The lever of a mixer tap works its valve through this piece. Measure from the axis of the 4 mm pin on which it rocks, 12.5° to each side. Above, the handle's square socket, 8.05 mm wide with 1.5 mm corner radii, reaches from 17.5 to 29.2 mm, and an M4 cone-point screw bears in from one side at 26 mm. Round the pin a slot 8.1 mm wide guides the piece; its ends stop the rocking, the upper one 6.5 mm above the pin. Below, two plastic jaws stand 5.05 mm apart, from 7.9 down to a floor at 11.5 mm. The full swing must push them 4.1 mm. The stops take 6 N·m from the handle. The valve is greased and close to hot water. 20,000 a year.

The handle's socket asks for an 8 mm square, and CW617N bar can be drawn to order with its rounded corners. I saw it, mill the lower end from both sides and ream the pin's hole.

The stroke sets the lower arm: 4.1 / (2 × sin 12.5°) = 9.5 mm. There the end is rounded to 5 mm across the jaws, so it rolls between them with 0.05 mm of play at any angle. A full round would reach 12 mm down and hit the floor at 11.5. I cut it off at 10.9, which still clears the floor when it leans. Above the tip is a neck about 3.2 mm thick with 1.5 mm radii.

At the slot's upper stop the bending is 6,000 / 79 mm³, about 76 MPa, well within drawn brass.

The top has a turned lead-in for the socket. Dimples on both sides take the screw's cone, so the stem can be fitted either way round.

The part in CadQuery (millimetres):

```python
"""Stem."""

from math import sqrt
import cadquery as cq

PIN_D = 4
STEM_SQUARE, STEM_CORNER_R, STEM_L, STEM_HEEL, STEM_ARM, TIP_D, TIP_NECK_R, TIP_CUT = 8, 1.5, 29, 5.5, 9.5, 5, 1.5, 1.4
DIMPLE_D, DIMPLE_HOLE_D = 3.4, 1.5               # for the grub screw's cone, on both sides
NECK_X = sqrt((TIP_D / 2 + TIP_NECK_R) ** 2 - (STEM_ARM - STEM_HEEL - TIP_NECK_R) ** 2)    # centre of the stem's neck radius
TIP_SHARE = TIP_D / (TIP_D + 2 * TIP_NECK_R)
TIP_TANGENT = (NECK_X * TIP_SHARE, -STEM_ARM + (STEM_ARM - STEM_HEEL - TIP_NECK_R) * TIP_SHARE)
GRUB_AT = 26

stem = (
    cq.Workplane("XY", origin=(0, 0, -STEM_ARM - TIP_CUT))
    .circle((STEM_SQUARE + 3) / 2)
    .extrude(STEM_L + STEM_ARM + TIP_CUT)
    .faces(">Z").edges().chamfer(1.9)
)
square = cq.Workplane("XY").box(STEM_SQUARE, STEM_SQUARE, 2 * STEM_L).edges("|Z").fillet(STEM_CORNER_R)
stem = stem.intersect(square)

neck = (
    cq.Workplane("XZ")
    .moveTo(STEM_SQUARE, -STEM_HEEL)
    .lineTo(NECK_X, -STEM_HEEL)
    .tangentArcPoint(TIP_TANGENT, relative=False)
    .tangentArcPoint((0, -STEM_ARM - TIP_D / 2), relative=False)
    .lineTo(STEM_SQUARE, -STEM_ARM - TIP_D / 2)
    .close()
    .extrude(STEM_SQUARE, both=True)
)
stem = stem.cut(neck).cut(neck.mirror("YZ"))

stem = stem.cut(cq.Workplane("XZ").circle(PIN_D / 2).extrude(STEM_SQUARE, both=True))

for plane, x in (("YZ", STEM_SQUARE / 2), ("ZY", -STEM_SQUARE / 2)):
    stem = (
        stem.copyWorkplane(cq.Workplane(plane, origin=(x, 0, GRUB_AT)))
        .pushPoints([(0, 0)])
        .cskHole(DIMPLE_HOLE_D, DIMPLE_D, 90)
    )

result = stem
```
